Two sockets of a lift's drive need a holder behind a window in its round cover. Heights are from the drive's bottom plate. The window is 76 mm wide and reaches from 36 to 104 mm. The power socket has a 19.6 mm body, a 28 mm square flange with four M3 screws at ±11.3 mm, and stands 16 mm out; the signal socket is a 25-pin D-sub with screws 47 mm apart. The cover slides on from below, so nothing may reach beyond 157.5 mm from the drive's axis. The plate has two M4 threads, 76 mm apart, on a line 118 mm from that axis. Plugs are pushed in by hand with up to 100 N. Sixty are made a year, for indoor use.

Two sockets at a fixed height above a plate ask for a simple angle: 3 mm stainless sheet, laser-cut with all openings and bent once. It is 100 mm wide and 120 mm high, larger than the window all round. The 28 mm foot has two 4.5 mm holes, 20 mm in from the outer face.

That puts the face 138 mm from the axis. The power socket then ends at 154 mm, inside the cover's path.

The power socket sits at 84 mm and the signal socket at 52 mm, which leaves about 12 mm between their flanges. The sockets' screws go into M3 threads in the sheet, so no nuts are needed behind it.

A push of 100 N at 84 mm gives 8.4 N m at the bend, or 56 MPa over a section of 100 × 3 mm. Sheet of 1.5 mm would see four times that, about the yield point of 304.

CAD program (CadQuery, mm):

```python
"""Connector panel. It stands on the bottom plate at z = 0; its outer face is at y = 0, and the drive's axis at y = -138."""

import cadquery as cq


def grid(xs, ys):
    return [(x, y) for x in xs for y in ys]


def both(value, middle=0):
    return middle - value, middle + value


CLEAR = {3: 3.4, 4: 4.5, 5: 5.5, 6: 6.6, 8: 9}
PANEL_T = 3
PANEL_W = 100
PANEL_H = 120
PANEL_FOOT = 28
PANEL_BOLTS = grid(both(38), [-20])
POWER_Z = 84
POWER_HOLE_D = 20
POWER_HOLES = grid(both(11.3), both(11.3))
SIGNAL_Z, SIGNAL_CUT, SIGNAL_HOLES = 52, (41.5, 11.5, 2), grid(both(23.52), [0])  # D-sub 25


def angle_section(workplane, foot, height, t):
    """A sheet bent square on a radius of its thickness: its outer corner at the origin, one leg along x and one along y."""
    return (
        workplane.moveTo(foot, 0)
        .lineTo(2 * t, 0)
        .tangentArcPoint((0, 2 * t), relative=False)
        .lineTo(0, height)
        .lineTo(t, height)
        .lineTo(t, 2 * t)
        .tangentArcPoint((2 * t, t), relative=False)
        .lineTo(foot, t)
        .close()
    )


side = cq.Workplane(cq.Plane(origin=(0, 0, 0), xDir=(0, -1, 0), normal=(-1, 0, 0)))
panel = angle_section(side, PANEL_FOOT, PANEL_H, PANEL_T).extrude(PANEL_W / 2, both=True)

bolts = cq.Workplane("XY").pushPoints(PANEL_BOLTS).circle(CLEAR[4] / 2).extrude(PANEL_T)

power = (
    cq.Workplane("XZ", origin=(0, 0, POWER_Z))
    .circle(POWER_HOLE_D / 2)
    .extrude(PANEL_T)
    .pushPoints(POWER_HOLES)
    .circle(3 / 2)
    .extrude(PANEL_T)
)

width, height, radius = SIGNAL_CUT
signal = (
    cq.Workplane("XZ", origin=(0, 0, SIGNAL_Z))
    .rect(width, height)
    .extrude(PANEL_T)
    .edges("|Y")
    .fillet(radius)
    .pushPoints(SIGNAL_HOLES)
    .circle(3 / 2)
    .extrude(PANEL_T)
)

result = panel.cut(bolts).cut(power).cut(signal)
```
